Riders turn this knob, bare-handed or in gloves, to take up slack in a shifter's cable; 300,000 a year, in rain. Lengths count outward from the housing's nose, which has four notches, 0.55 mm deep, across its end face. The knob turns a hollow screw with a 1 mm pitch: a 6 mm stem, then from 7.3 mm on a square, 7.6 mm across flats with corners on an 8.8 mm circle, then at 14.2 mm a 10 mm flange. The screw moves out by 5.25 mm while the knob stays at the nose. A coil spring, 7.5 mm across and 4.6 mm long as fitted, pushes from the square's shoulder toward the nose. The knob must click at each quarter turn and hold its setting.

The knob has to turn the screw yet slide on it, so that it can ride over the notches. It is moulded in PA6-GF30, with slides for the two ends.

Four ribs, 0.45 mm high, cross its foot and drop into the notches. One click is a quarter turn, or 0.25 mm of cable. The knob is 13.6 mm long, which leaves 0.6 mm to the flange: enough to lift over a rib.

The socket is 8 mm across flats at its mouth, for 0.4 mm of play there, and narrows slightly inward with its draft. With the screw 5.25 mm out, about 1 mm of the square is still inside, and that sets the end of the range. Deeper in, a 7.8 mm bore holds the spring, and a 6.3 mm bore clears the stem.

Outside it is 14.4 mm across, with four flutes for grip. The square's corners lie under the ridges between them, so 1.6 mm of wall remains at the flutes.

The part in FreeCAD (millimetres):

```python
"""Barrel adjuster. Its axis is z, which points outward; the housing's nose lies at z = 38.3, not at 0."""

from math import cos, radians, sin, tan

import FreeCAD as App
import Part
from FreeCAD import Vector

COIL_D = 7.5
COIL_FITTED = 4.6
NOSE = 38.3
KNOB = [(NOSE, 4.5, 0), (40.4, 4.5, 1), (43, 7.2, 0.6), (50.8, 7.2, 0.6), (51.9, 5.4, 0)]  # (along, radius, edge)
FLUTES = 4
FLUTE_R = 11
FLUTE_FLOOR = 5.6
KNOB_BORE = 6.3
SPRING_SEAT = 41
SHOULDER, SQUARE_AF, SQUARE_D, SQUARE_PLAY = SPRING_SEAT + COIL_FITTED, 7.6, 8.8, 0.4  # the knob slides on the screw's square
CLICK_H, CLICK_FLANK = 0.45, 50  # one rib to a flute

ORIGIN = Vector(0, 0, 0)
X_AXIS = Vector(1, 0, 0)
Z_AXIS = Vector(0, 0, 1)


def turned(*profile):
    """A solid about z through (radius, z), closed on the axis."""
    points = [(0, profile[0][1]), *profile, (0, profile[-1][1]), (0, profile[0][1])]
    wire = Part.makePolygon([Vector(r, 0, z) for r, z in points])
    return Part.Face(wire).revolve(ORIGIN, Z_AXIS, 360)


def peg(d, z0, z1, angle=0.6):
    """A boss or core pin, d across at z0 and narrowing toward z1."""
    length = abs(z1 - z0)
    return Part.makeCone(d / 2, d / 2 - length * tan(radians(angle)), length, Vector(0, 0, z0), Vector(0, 0, z1 - z0))


def click_rib(height, r):
    """A rib across the knob's foot, along x."""
    flank = (height + 0.2) / tan(radians(CLICK_FLANK))
    crest = 0.3
    points = [(-crest - flank, 0.2), (-crest, -height), (crest, -height), (crest + flank, 0.2), (-crest - flank, 0.2)]
    wire = Part.makePolygon([Vector(-r, y, NOSE + z) for y, z in points])
    rib = Part.Face(wire).extrude(Vector(2 * r, 0, 0))
    crest_edges = [
        e for e in rib.Edges
        if abs(e.CenterOfMass.z - (NOSE - height)) < 0.01 and abs(e.CenterOfMass.x) < 0.01
    ]
    return rib.makeFillet(0.3, crest_edges)


def knob_socket():
    """The room in the knob for square and spring."""
    end = KNOB[-1][0]
    foot = SHOULDER - 2
    a = (SQUARE_AF + SQUARE_PLAY) / 2
    b = a - (end - foot) * tan(radians(0.6))
    # a wedge tapers along y, so it is stood up and then turned corners to x and y
    square = Part.makeWedge(-b, foot, -b, -a, -a, b, end, b, a, a)
    square = square.rotated(ORIGIN, X_AXIS, 90).rotated(ORIGIN, Z_AXIS, 45)
    square = square.common(peg(SQUARE_D + SQUARE_PLAY, end, foot))
    return square.fuse(peg(COIL_D + 0.3, SHOULDER, SPRING_SEAT))


def make_barrel_adjuster():
    end = KNOB[-1][0]
    knob = turned(*((r, s) for s, r, edge in KNOB))
    for s, r, edge in KNOB:
        if edge:
            ring = [e for e in knob.Edges if abs(e.CenterOfMass.z - s) < 0.01]
            knob = knob.makeFillet(edge, ring)

    for i in range(FLUTES):
        angle = radians((i + 0.5) * 360 / FLUTES)
        across = FLUTE_FLOOR + FLUTE_R
        centre = Vector(across * cos(angle), across * sin(angle), NOSE)
        knob = knob.cut(Part.makeCylinder(FLUTE_R, end - NOSE, centre))

    rib = click_rib(CLICK_H, KNOB[0][1] - 0.2)
    for angle in range(0, 180, 360 // FLUTES):
        knob = knob.fuse(rib.rotated(ORIGIN, Z_AXIS, angle))

    bore = Part.makeCylinder(KNOB_BORE / 2, SPRING_SEAT - (NOSE - 1), Vector(0, 0, NOSE - 1))
    return knob.cut(bore).cut(knob_socket())


result = make_barrel_adjuster()
Part.show(result)
```
